A zinc-plated steel ballast bar passes through a web of a pool cleaner's ASA body. A case on each side of the web must keep water off it for the cleaner's life.

Datum: centre of the bar, on the web's face.

- The bar's section is 32 × 12 mm with 0.3 mm corners. It stands 14.5 mm out of the face.
- Round the bar the web has a raised collar, 34.6 × 14.6 mm outside with 1.6 mm corners, 3 mm high, with 0.5° of draft.
- Outside pressure: 0.3 bar, at 3 m depth.
- The bar weighs 96 g and must not rattle.
- Chlorinated or salt water, never opened for service.
- Two per cleaner, the same piece on both sides: 60,000 a year.

A seal for life that is never opened calls for a weld, not a gasket. The case is therefore moulded in ASA like the body, so that solvent joins the two.

It is a cup 14.7 mm deep, which leaves 0.2 mm past the bar's end for bedding. The walls are 2.2 mm. On the 12.2 mm span of the floor, 0.03 MPa gives about 0.5 × 0.03 × (12.2 / 2.2)² = 0.5 MPa, which is small.

The mouth is stepped to slip over the web's collar, with a 0.05 mm gap for the solvent. The step is 3.2 mm deep, so the rim reaches the web before the step bottoms on the collar. A short lead-in helps it on.

The cup is symmetrical, so one mould serves both sides. Bore and outside taper by 0.5° for release, and the closed end is rounded by 2 mm.

The model, in build123d:

```python
"""Keel case."""

import math
from build123d import *

PLAY = 0.2  # past the bar's end and over the web's collar; half of it a side round the bar's end
WEB_T = 3
KEEL_WEIGHT = (32, 12, 32)
CASE_WALL, CASE_DRAFT, CASE_CORNER, CASE_ROUND = 2.2, 0.5, 0.3, 2
CASE_LAP, CASE_STEP = 3, 1.3  # the step joint over which a case is solvent-welded to the web
GLUE_GAP = 0.05


def tan(degrees):
    return math.tan(math.radians(degrees))


def bar_section(size, by, plane=Plane.XY):
    """The section of a weight, larger all round by so much."""
    with BuildSketch(plane) as section:
        RectangleRounded(size[0] + 2 * by, size[1] + 2 * by, CASE_CORNER + by)
    return section.sketch


def case_depth(size):
    return (size[2] - WEB_T) / 2 + PLAY


def case_bore(size):
    """How far a case's bore stands off its bar at the mouth; it narrows toward the floor."""
    return PLAY / 2 + case_depth(size) * tan(CASE_DRAFT)


size = KEEL_WEIGHT

with BuildPart() as case:
    extrude(bar_section(size, case_bore(size) + CASE_WALL), case_depth(size) + CASE_WALL, taper=CASE_DRAFT)
    fillet(case.edges().group_by(Axis.Z)[-1], CASE_ROUND)
    extrude(bar_section(size, case_bore(size)), case_depth(size), taper=CASE_DRAFT, mode=Mode.SUBTRACT)
    extrude(bar_section(size, CASE_STEP + GLUE_GAP), CASE_LAP + PLAY, taper=CASE_DRAFT, mode=Mode.SUBTRACT)
    loft([bar_section(size, CASE_STEP + 0.35), bar_section(size, CASE_STEP, Plane.XY.offset(0.5))], mode=Mode.SUBTRACT)

result = case.part
```
